Inside the button of a light switch, this slider carries the press to a swinging finger; heights are from the wall face, at rest. The button has its roof at 14.5 mm, 26.9 × 17.8 mm inside at the rim, and on each long side two windows 12 mm apart, 3.3 mm wide, from 7.85 to 9.5 mm; it stops on steel after 4.5 mm. Two bores 19 mm apart, 4.6 mm wide at their top at 7.9 mm, run 26 mm deep and narrow by 0.6° a side, and the slider must be stopped on its way out by a cover face at −2.7 mm, through slots 5.45 mm wide that end 9 mm from the centre line. The finger, 2.4 mm thick with a round knob of 0.9 mm radius centred at 11.4 mm, is pressed outward by a 1 to 2 N spring on shoulders at 10.4 mm, and must rock 9° each way and square itself again; 200,000 a year.

It slides at every press, so it is moulded in acetal, which runs freely on other plastics. A 1.8 mm plate under the button's roof carries everything.

Two posts reach down the full 26 mm of the bores. They taper by the same 0.6°, which leaves 0.15 mm a side at rest and 0.10 mm at full press. They are fluted to a cross, so there is no thick core to sink.

Two long hooks catch 0.6 mm under the cover's face. Four short barbs hold the button. When the button is pushed on, the slider can sink by up to 0.3 mm more than the skirt, so a square barb with 0.15 mm of play might not latch. The catching faces therefore slope by 0.3 mm, and the tips enter 0.45 mm before the button is home.

The finger's knob slides in a pocket 2 mm wide. Its shoulders bear on two edges 3.6 mm apart, across which the spring squares it.

The part in CadQuery (millimetres):

```python
"""Plunger."""

from math import radians, sqrt, tan
import cadquery as cq

BUTTON_L = 29.9
BUTTON_W = 20.8
BUTTON_R = 4.1
BUTTON_Z = 16
BUTTON_WALL = 1.5
DRAFT = 0.6
RIB = 1.2
ROOT_R = 0.4
BARB = 0.6
LAND = 0.5
SEAT_PLAY = 0.1
PLAY = 0.15
COVER_Z = -1.2
COVER_T = 1.5
LIP_Z = COVER_Z - COVER_T
STROKE, PLUNGER_T, POST_D, POST_PITCH, GUIDE_L = 4.5, 1.8, 4.4, 19, 26
CATCH_Z, CATCH_W, CATCH_H, CATCH_PITCH, HOOK_W, HOOK_T, HOOK_H = 8, 3, 1.5, 12, 5, 1, 1.6
CATCH_RISE = 0.3  # the catching face slopes, so the barbs enter before the skirt bottoms and draw the button home
ROOF_Z = BUTTON_Z - BUTTON_WALL
PLUNGER_Z = ROOF_Z - PLUNGER_T
PLUNGER_L, PLUNGER_W = [size - 2 * (BUTTON_WALL + PLAY + SEAT_PLAY) for size in (BUTTON_L, BUTTON_W)]
HOOK_Y, CATCH_Y = [PLUNGER_W / 2 + (PLUNGER_Z - z) * tan(radians(DRAFT)) for z in (LIP_Z, CATCH_Z + CATCH_H)]
GUIDE_Z = PLUNGER_Z - STROKE - 2 * PLAY
FINGER_Z = 11.4
FINGER_T = 2.4
KNOB_R = 0.9
NAPE = 1
FULCRUM = 1.8


def hook_pair(points, width):
    """Two facing hooks of the given YZ profile, their sides drafted towards the tip."""
    tip = min(z for _, z in points)
    inset = (PLUNGER_Z - tip) * tan(radians(DRAFT))
    sides = (
        cq.Workplane("XZ")
        .polyline([(-width / 2, PLUNGER_Z), (width / 2, PLUNGER_Z), (width / 2 - inset, tip), (inset - width / 2, tip)])
        .close()
        .extrude(BUTTON_W / 2, both=True)
    )
    hook = cq.Workplane("YZ").polyline(points).close().extrude(width / 2, both=True).intersect(sides)
    return hook.union(hook.mirror("XZ"))


def cross(plane, inset):
    """Outline of a fluted post, drawn in by inset."""
    r = POST_D / 2 - inset
    a = PLUNGER_T / 2 - inset
    b = sqrt(r**2 - a**2)
    return (
        plane.moveTo(b, -a)
        .threePointArc((r, 0), (b, a))
        .lineTo(a, a)
        .lineTo(a, b)
        .threePointArc((0, r), (-a, b))
        .lineTo(-a, a)
        .lineTo(-b, a)
        .threePointArc((-r, 0), (-b, -a))
        .lineTo(-a, -a)
        .lineTo(-a, -b)
        .threePointArc((0, -r), (a, -b))
        .lineTo(a, -a)
        .close()
    )


edge = PLUNGER_W / 2
level = cq.Workplane("XY", origin=(0, 0, PLUNGER_Z))

# Long hooks catch under the guide cover, short ones in the button's windows
barb = HOOK_Y + BARB + PLAY
hooks = hook_pair(
    [(edge - RIB, PLUNGER_Z), (HOOK_Y - HOOK_T, LIP_Z - HOOK_H), (HOOK_Y - PLAY, LIP_Z - HOOK_H),
     (barb, LIP_Z - LAND), (barb, LIP_Z), (HOOK_Y, LIP_Z), (edge, PLUNGER_Z)],
    HOOK_W,
)
barb = CATCH_Y + BARB
catches = hook_pair(
    [(edge - HOOK_T, PLUNGER_Z), (edge - HOOK_T + SEAT_PLAY, CATCH_Z), (CATCH_Y + PLAY, CATCH_Z),
     (barb, CATCH_Z + CATCH_RISE), (barb, CATCH_Z + LAND), (CATCH_Y, CATCH_Z + CATCH_H), (edge, PLUNGER_Z)],
    CATCH_W,
)
plunger = (
    level.rect(PLUNGER_L, PLUNGER_W)
    .extrude(PLUNGER_T)
    .edges("|Z")
    .fillet(BUTTON_R - BUTTON_WALL)
    .union(hooks)
    .union(catches.translate((CATCH_PITCH / 2, 0, 0)))
    .union(catches.translate((-CATCH_PITCH / 2, 0, 0)))
)
plunger = (
    plunger.edges("|X")
    .edges(cq.selectors.BoxSelector(
        (-PLUNGER_L, PLAY - edge, PLUNGER_Z - 0.001), (PLUNGER_L, edge - PLAY, PLUNGER_Z + 0.001)
    ))
    .fillet(ROOT_R)
)
plunger = plunger.faces(">Z").edges().chamfer(ROOT_R)

# Two posts, each fluted to a cross
post_l = PLUNGER_Z - (GUIDE_Z - GUIDE_L)
root = cross(cq.Workplane("XY", origin=(0, 0, PLUNGER_Z)), 0)
post = cross(root.workplane(offset=-post_l), post_l * tan(radians(DRAFT))).loft(combine=False)
for x in (-POST_PITCH / 2, POST_PITCH / 2):
    plunger = plunger.union(post.translate((x, 0, 0)))

# Seat for the finger: its knob slides in the pocket, and its shoulders rock on the two outer edges
seat = (
    cq.Workplane("XY", origin=(0, 0, PLUNGER_Z))
    .rect(2 * FULCRUM, FINGER_T + 2 * RIB)
    .rect(2 * (KNOB_R + SEAT_PLAY), FINGER_T + 2 * PLAY)
    .extrude(FINGER_Z - NAPE - PLUNGER_Z)
)

result = plunger.union(seat)
```
